Four of these hold the lid of a robotic hand's drive housing above its floor plate, 40 a year.
- Datum: floor plate's top face. The lid's underside is at 77 mm.
- Both plates are 6 mm thick and have a seat at each post, 7.05 mm across and 2 mm deep. Bearings in the two plates share an axis, so the posts must locate the lid sideways as well as carry it.
- An M4 x 12 countersunk screw comes through each plate on the post's axis.
- The fitter must be able to hold the post still while tightening.
- The hand hangs from the lid. Held level and pushed at a finger, it loads the four posts sideways with about 60 N together.
- Inside a closed housing, dry.

Hexagon bar answers the fitter's need without any machining: a spanner holds it. I saw 10 mm bar in 6061 to length and work only the ends.

Each end has a spigot 7 mm across and 1.8 mm long. It enters the 2 mm seat without touching bottom, so the shoulder rests on the plate and the 77 mm between shoulders sets the lid's height. The spigots have 0.05 mm of room.

Sideways each post takes 15 N. Fixed at both ends it bends by 15 x 77³ / (12 x 69,000 x 601) = 0.014 mm, less than the spigots' own room, so a thicker bar would gain nothing for the bearings.

The M4 thread is 9.5 mm deep from the spigot's end, and the screw reaches 7.8 mm into it.

CAD program (build123d, mm):

```python
"""Post. Of hexagon bar, for a spanner to hold while its screws are tightened."""

from build123d import *

LEAD = 0.3  # chamfer of the spigots' ends and, at the flats, of the shoulders' rims
PITCH = {2: 0.4, 2.5: 0.45, 3: 0.5, 4: 0.7, 16: 1.5, 17: 1}
PALM_HEIGHT = 29
PLATE = 6
FLOOR_TOP, LID_Z = PALM_HEIGHT + PLATE, 112
POST_FLATS = 10
POST_THREAD = 9.5
POST_SPIGOT = (7, 1.8)
DOWN = (Align.CENTER, Align.CENTER, Align.MAX)
CUT = Mode.SUBTRACT


def level(z):
    return Plane.XY.offset(z)


def on_top(points, z):
    return Locations([Pos(x, y, z) for x, y in points])


def underneath(points, z):
    return Locations([Pos(x, y, z) * Rot(180, 0, 0) for x, y in points])


def hole(d, depth, lead=0.0):
    Cylinder(d / 2, depth, align=DOWN, mode=CUT)
    if lead:
        Cone(d / 2, d / 2 + lead, lead, align=DOWN, mode=CUT)


def core_depth(d, depth):
    """How deep a blind thread is drilled."""
    return depth + 2 * PITCH[d]


def blind_thread(d, depth):
    hole(d, depth)
    hole(d - PITCH[d], core_depth(d, depth))


def half_section(*points):
    """Outline (radius, z) of a turned piece."""
    with BuildSketch(Plane.XZ) as sketch:
        Polygon(*points, align=None)
    return sketch.sketch


face, length, spigot, over = POST_FLATS / 2 - LEAD, LID_Z - FLOOR_TOP, POST_SPIGOT[0] / 2, POST_SPIGOT[1]
end = [(0, -over), (spigot - LEAD, -over), (spigot, LEAD - over), (spigot, 0), (face, 0), (2 * face, face)]
with BuildPart() as post:
    with BuildSketch(level(-over)):
        RegularPolygon(POST_FLATS / 2, 6, major_radius=False)
    extrude(amount=length + 2 * over)
    revolve(half_section(*end, *[(r, length - z) for r, z in end[::-1]]), Axis.Z, mode=Mode.INTERSECT)
    for places, z in ((on_top, length + over), (underneath, -over)):
        with places([(0, 0)], z):
            blind_thread(4, POST_THREAD)

result = post.part
```
